- Swings a small handle open by itself once its latch lets go, and still presses when the handle is 45° open.
- Datum: the pivot's axis, with the handle shut; x runs along the handle, y toward the user.
- It sits round a hub 4.4 mm across, in a space 2.6 mm high along the axis.
- On the handle, a flat pad faces it at y 2.8, from x 2.3 to 4.6.
- On the fixed body, a bar's front face lies at y −3.8, from x 1.5 to 4.5.
- The handle's own weight needs at most 0.4 N·mm, when the pivot's axis lies level. The user closes it by hand, so keep the moment under 15 N·mm.
- Indoor air, no lubricant; 200,000 a year.

A torsion spring fits because the hub can serve as its arbor and both seats lie on the same side. It is coiled from 0.45 mm stainless spring wire.

With the handle shut, the mean radius is 2.55 mm, which leaves about 0.12 mm round the hub. Just under 3.5 turns at 0.5 mm pitch stand 2.2 mm high, inside the 2.6 available. The rate is Ed⁴/(10.8DN) = 41 N·mm per turn, so the 45° swing changes the moment by only about 5 N·mm. Winding it with about 35° in hand keeps 4 N·mm with the handle wide open, ten times the most that the weight can need, and gives about 9 N·mm shut. The program draws the spring wound, as it sits with the handle shut. It must be coiled with 80° less, to 1165° (3.24 turns) at a mean radius of 2.73 mm; coiled as drawn, it would not press on the shut handle at all.

One straight leg, 4.2 mm long, lies flat under the handle's pad. The other, 4.3 mm, slopes at 15° to reach the bar. Straight legs need no hooks, so the spring can be dropped onto the hub from one end.

CAD program (FreeCAD, mm):

```python
"""Lever spring, drawn about the pivot's axis and wound as it sits with the handle shut."""

from math import cos, radians, sin

import FreeCAD as App
import Part
from FreeCAD import Vector

STOP_Y = 5.2
PIVOT = (-32.5, 9)  # the pivot's axis, from the same origin as STOP_Y; only its distance from the bar counts here
TWIST_WIRE, TWIST_R, TWIST_PITCH, TWIST_TURNS, TWIST_LEG, TWIST_SPLAY = 0.45, 2.55, 0.5, 3, 4.2, 15
TWIST_ANGLE = 360 * TWIST_TURNS + 180 - TWIST_SPLAY
TWIST_TAIL = (PIVOT[1] - STOP_Y - TWIST_WIRE / 2 - TWIST_R * cos(radians(TWIST_SPLAY))) / sin(radians(TWIST_SPLAY))


def twist_path():
    """The spring's wire, from the leg on the handle's pad to the tail on the fixed body's bar."""
    helix = Part.makeHelix(TWIST_PITCH, TWIST_PITCH * TWIST_ANGLE / 360, TWIST_R)
    helix.rotate(Vector(0, 0, 0), Vector(0, 0, 1), 90)
    coil = helix.Edges[0]
    first, last = coil.FirstParameter, coil.LastParameter
    start, end = coil.valueAt(first), coil.valueAt(last)
    leg = Part.makeLine(start - coil.tangentAt(first) * TWIST_LEG, start)
    tail = Part.makeLine(end, end + coil.tangentAt(last) * TWIST_TAIL)
    return Part.Wire([leg, coil, tail])


path = twist_path()
leg = path.Edges[0]
profile = Part.Circle(leg.valueAt(leg.FirstParameter), leg.tangentAt(leg.FirstParameter), TWIST_WIRE / 2)
spring = path.makePipeShell([Part.Wire([profile.toShape()])], True, True)

result = spring
Part.show(result)
```
